A small circuit board on the outside of a robot's turret sits under a screwed cover. Rain and dust must stay out (IP65), from -20 to +60 C, and the cover comes off for service.

Design the seal between cover and lid. From the cover's centre, its rim is 82 x 108 mm outside with 5 mm corners, and 56 x 96 mm inside with 6.5 mm corners. Four M4 screws stand at (±34, ±47). Each clamps a steel spacer ring of 6 mm outside diameter and 1 mm height, which sets the gap between the two painted faces. The spacers must not fall out while the cover is being fitted. The seal stays on the lid when the cover comes off. Sixty a year.

The gap is 1 mm and the faces are painted, so the seal has to be soft enough to follow them. I use closed-cell EPDM foam, which doesn't soak up water and stays elastic in frost. At 1.5 mm free thickness the spacers stop it at a squeeze of one third, however hard the screws are tightened.

The shape follows the rim. It is 6 mm wide along the short sides and 13 mm along the long ones, where the screws stand. Round each hole at least 3 mm of foam remains towards the board.

The holes are 5.6 mm, 0.4 less than the spacers, so the foam grips them during fitting. An adhesive back holds the seal on the lid. It is cut by laser from sheet, which needs no die for 60 pieces a year.

The model, in CadQuery:

```python
"""Node gasket."""

import cadquery as cq

NODE_SCREWS = (34, 47)
FOAM = 1.5
SPACER = {3: 5, 4: 6, 6: 9}


def rectangle(x, y, r):
    return cq.Sketch().rect(x, y).vertices().fillet(r)


def gasket(outside, room, d, screws):
    """At its free thickness; its holes are a little small, and keep the spacers captive."""
    x, y = screws
    return (
        cq.Workplane("XY")
        .placeSketch(outside)
        .extrude(FOAM)
        .cut(cq.Workplane("XY").placeSketch(room).extrude(FOAM))
        .cut(
            cq.Workplane("XY")
            .rarray(2 * x, 2 * y, 2, 2)
            .circle((SPACER[d] - 0.4) / 2)
            .extrude(FOAM)
        )
    )


def node_rim():
    return rectangle(82, 108, 5), rectangle(56, 96, 6.5)


outside, room = node_rim()

result = gasket(outside, room, 4, NODE_SCREWS)
```
